A stand-on truck has a motor cabinet beside the driver. We need the wall between them, which the driver sees, touches and leans on.

- Height is measured from the deck, y across the truck from its middle, x forward from the body's rear face. The bumper stands out behind that face.
- The wall's driver side stands at y 135 on the deck. It meets the cabinet's top frame at y 81, height 1,035. The frame's rear corner is rounded at 35 mm, so at that y the frame begins at x 24.
- The cabinet's rear post, at x 22 to 28, has an edge that rises upright to height 652 and then leans 8° towards the driver. The wall follows it.
- In front it meets a cross wall at x 545.
- A plastic storage pocket, 340 wide and 270 high at its mouth, sits in the leaning part. Its centre is at x 265, 205 mm up the slope. Its flange is glued on from the cabinet side.
- 100 a year, painted, indoors.

The wall closes and covers; the frame round it carries the loads. Cold-rolled DC01 sheet gives a good surface for paint and bends cleanly. At 3 mm it is stiff enough to lean on and thick enough to weld to post, deck and frame.

One blank, about 529 x 1,038 mm, is laser-cut and gets a single 8° bend with a 4 mm inside radius. That one crease follows the post, so no second sheet is needed.

The pocket's opening has 14 mm corners and begins 70 mm above the crease, so the glued flange lies on flat metal. A 3 mm slit runs from the opening to the rear edge. The top edge stops 1 mm under the frame on the driver's side. It is cut square to the leaning sheet and rises 0.4 mm across it, so on the cabinet side 0.6 mm is left for fitting before welding; a gap of 0.5 mm on the driver's side would leave only 0.1 mm there. The sheet begins at x 16, so it covers the post's edge. At the top, though, a square corner would stick out 8 mm behind the frame's rounded one, where it could catch the driver's hip or sleeve. That corner is therefore rounded at 10 mm: the top edge begins at x 26, 2 mm inside the frame, and the post's edge stays covered to about 2 mm under the frame.

The model, in FreeCAD:

```python
"""Bay wall. z is counted from the floor, 305 mm under the deck."""

import math
import FreeCAD as App
import Part
from FreeCAD import Vector

EDGE_R = 0.3  # on large pieces that a hand can meet, cut edges are brushed round
DECK_TOP = 305
BULK_X = 545
COVER_T = 3
BAY_Y, BAY_CREASE, BAY_LEAN, CABINET_TOP = 135, 957, 8, 1340
POCKET_X = 265
POCKET_UP = 205
POCKET_W = 340
POCKET_H = 270
REAR_X = 16
BEND_R = 4

BAY_TOP_Y = BAY_Y - (CABINET_TOP - BAY_CREASE) * math.tan(math.radians(BAY_LEAN))
ON_BAY_WALL = App.Placement(
    Vector(POCKET_X, BAY_Y, BAY_CREASE), App.Rotation(Vector(1, 0, 0), BAY_LEAN - 90)
) * App.Placement(Vector(0, -POCKET_UP, 0), App.Rotation())  # z into the cabinet

# the section of the bent sheet: the metal lies on the cabinet's side of the line
top = Vector(REAR_X, BAY_TOP_Y, CABINET_TOP - 1)
lean = math.atan2(BAY_Y - top.y, top.z - BAY_CREASE)
bend = Vector(REAR_X, BAY_Y - BEND_R, BAY_CREASE - BEND_R * math.tan(lean / 2))


def off(angle, distance):
    return Vector(0, distance * math.cos(angle), distance * math.sin(angle))


outer_r = BEND_R + COVER_T
top_outer = top + off(lean, COVER_T)
foot = Vector(REAR_X, BAY_Y, DECK_TOP)
foot_outer = Vector(REAR_X, BAY_Y + COVER_T, DECK_TOP)
section = Part.Wire([
    Part.LineSegment(top, bend + off(lean, BEND_R)).toShape(),
    Part.Arc(bend + off(lean, BEND_R), bend + off(lean / 2, BEND_R), bend + off(0, BEND_R)).toShape(),
    Part.LineSegment(bend + off(0, BEND_R), foot).toShape(),
    Part.LineSegment(foot, foot_outer).toShape(),
    Part.LineSegment(foot_outer, bend + off(0, outer_r)).toShape(),
    Part.Arc(bend + off(0, outer_r), bend + off(lean / 2, outer_r), bend + off(lean, outer_r)).toShape(),
    Part.LineSegment(bend + off(lean, outer_r), top_outer).toShape(),
    Part.LineSegment(top_outer, top).toShape(),
])
wall = Part.Face(section).extrude(Vector(BULK_X - REAR_X, 0, 0))

rear_edges = [e for e in wall.Edges if abs(e.CenterOfMass.x - REAR_X) < 0.01]
wall = wall.makeFillet(10, [max(rear_edges, key=lambda e: e.CenterOfMass.z)])  # the upper rear corner, beside the driver's hip

pocket = Part.makeBox(POCKET_W, POCKET_H, 16, Vector(-POCKET_W / 2, -POCKET_H / 2, -8))
pocket = pocket.makeFillet(14, [e for e in pocket.Edges if abs(e.Length - 16) < 0.01])
seam = Part.makeBox(POCKET_X, COVER_T, 16, Vector(-POCKET_X, -COVER_T / 2, -8))  # the seam from the pocket to the rear edge
wall = wall.cut(pocket.transformed(ON_BAY_WALL.toMatrix()))
wall = wall.cut(seam.transformed(ON_BAY_WALL.toMatrix()))

# both rims of each cut, without the edges across the sheet and the lines along the bend
rims = [
    e for e in wall.Edges
    if abs(e.Length - COVER_T) > 0.1
    and not (e.Length > 100 and abs(e.CenterOfMass.z - BAY_CREASE) < 2)
]
result = wall.makeFillet(EDGE_R, rims)
Part.show(result)
```
